This part is the floor and both ends of a tracked robot's sealed hull; x runs rearward from midway between the axles, z up from the ground. Flat sides close it at y ±143 mm, and a deck frame lies on it at z 166.5 from x −362 to 345; it needs 60 mm of ground clearance and 90 mm of height inside. The floor carries an electronics tray (M4 at x −75 and 155, y ±90), a 150 W brake resistor to be cooled (M4 at x −261 and −189, y −98.5 and −61.5) and a 12 mm drain bush at x −264, y 0, while the rear end takes a lifting handle prying with 5.4 N m (M6 at y ±60, z 112) and, at z 141, a 16 mm stop button (y 124), a 12 mm switch (y 96) and a 12 mm charge jack (y 76), in rain and grit. 40 robots are made a year.

Floor and ends can be one strip, so I laser-cut it from 3 mm 5052-H32 and bend it. That leaves seams only at the sides and the deck frame, and this alloy both bends and welds well.

The floor's underside lies at z 68, which leaves 95.5 mm inside. The nose has an inner radius of 12 mm. The rear corner is a 27 mm slope between two bends of 4 mm inner radius.

The floor doubles as the resistor's heat sink, so the resistor's M4 threads are cut straight into it, with four turns each. The tray's holes are plain, for screws from below. The handle bends the rear wall with 5.4 N m. Even if only 50 mm of its width takes that, the stress is 72 MPa, so it needs no doubler. Four M3 accessory threads are tapped right through the nose, so M3x4 screws set in sealant keep them shut until they are used.

The model, in FreeCAD:

```python
"""Hull tub."""

import math
import FreeCAD as App
import Part
from FreeCAD import Vector

X = Vector(1, 0, 0)
Z = Vector(0, 0, 1)
CLEAR = {2: 2.4, 2.5: 2.9, 3: 3.4, 4: 4.5, 5: 5.5, 6: 6.6}  # ISO 273 medium
HULL_FRONT, HULL_REAR, HULL_HALF = -362, 345, 148
HULL_FLOOR, HULL_TOP = 68, 171.5
TUB_T = 3
SIDE_T = 5
FRAME_T = 5
TUB_NOSE_R, TUB_BEND_R, TUB_SLOPE = 12, 4, 27
INSIDE, FRAME_Z = HULL_HALF - SIDE_T, HULL_TOP - FRAME_T
NOSE_SCREWS = [(y, z) for y in (-121, 121) for z in (92, 154)]
HANDLE_Z = 112
HANDLE_SCREW = 60
PANEL_Z, STOP_Y, SWITCH_Y, JACK_Y = 141, 124, 96, 76  # rear wall controls
RESISTOR_AT = (-225, -80)
RESISTOR_SCREWS = [(x, y) for x in (-36, 36) for y in (-18.5, 18.5)]
CHAIN_X = -264
DRAIN_HOLE = 12
TRAY_X = 40
TRAY_SCREWS = [(x, y) for x in (-115, 115) for y in (-90, 90)]


def level(points, z):
    return [(x, y, z) for x, y in points]


def drill(points, way, d, depth):
    return [Part.makeCylinder(d / 2, depth, Vector(*p), way) for p in points]


def outline(points, y):
    """A polygon in x and z at y; a third number rounds that corner."""
    corners = [Vector(p[0], y, p[1]) for p in points]
    arcs, ends = [], []
    for i, (p, corner) in enumerate(zip(points, corners)):
        if len(p) < 3:
            arcs.append(None)
            ends.append((corner, corner))
            continue
        r = p[2]
        back = (corners[i - 1] - corner).normalize()
        ahead = (corners[(i + 1) % len(corners)] - corner).normalize()
        half = back.getAngle(ahead) / 2
        start = corner + back * (r / math.tan(half))
        end = corner + ahead * (r / math.tan(half))
        middle = corner + (back + ahead).normalize() * (r / math.sin(half) - r)
        arcs.append(Part.Arc(start, middle, end).toShape())
        ends.append((start, end))
    edges = []
    for i, arc in enumerate(arcs):
        if arc:
            edges.append(arc)
        edges.append(Part.LineSegment(ends[i][1], ends[(i + 1) % len(ends)][0]).toShape())
    return Part.Face(Part.Wire(edges))


def hull_section(inset):
    front, rear, floor, slope = HULL_FRONT + inset, HULL_REAR - inset, HULL_FLOOR + inset, TUB_SLOPE - inset * (2 - math.sqrt(2))
    bend = TUB_BEND_R + TUB_T - inset
    return [(front, FRAME_Z), (front, floor, TUB_NOSE_R + TUB_T - inset), (rear - slope, floor, bend), (rear, floor + slope, bend), (rear, FRAME_Z)]


def shifted(points, by):
    return [(x + by[0], y + by[1]) for x, y in points]


width = Vector(0, 2 * INSIDE, 0)
tub = outline(hull_section(0), -INSIDE).extrude(width)
tub = tub.cut(outline(hull_section(TUB_T), -INSIDE).extrude(width))

holes = drill([(HULL_FRONT, y, z) for y, z in NOSE_SCREWS], X, 3, TUB_T)  # accessory threads
holes += drill([(TRAY_X + x, y, HULL_FLOOR) for x, y in TRAY_SCREWS], Z, CLEAR[4], TUB_T)
holes += drill(level(shifted(RESISTOR_SCREWS, RESISTOR_AT), HULL_FLOOR), Z, 4, TUB_T)
holes += drill([(CHAIN_X, 0, HULL_FLOOR)], Z, DRAIN_HOLE, TUB_T)
holes += drill([(HULL_REAR, s * HANDLE_SCREW, HANDLE_Z) for s in (-1, 1)], -X, CLEAR[6], TUB_T)
for y, d in ((STOP_Y, 16.2), (SWITCH_Y, 12.2), (JACK_Y, 12.2)):  # IEC 60947-5-1 stop button, switch, charge jack
    holes += drill([(HULL_REAR, y, PANEL_Z)], -X, d, TUB_T)

result = tub.cut(holes)
Part.show(result)
```
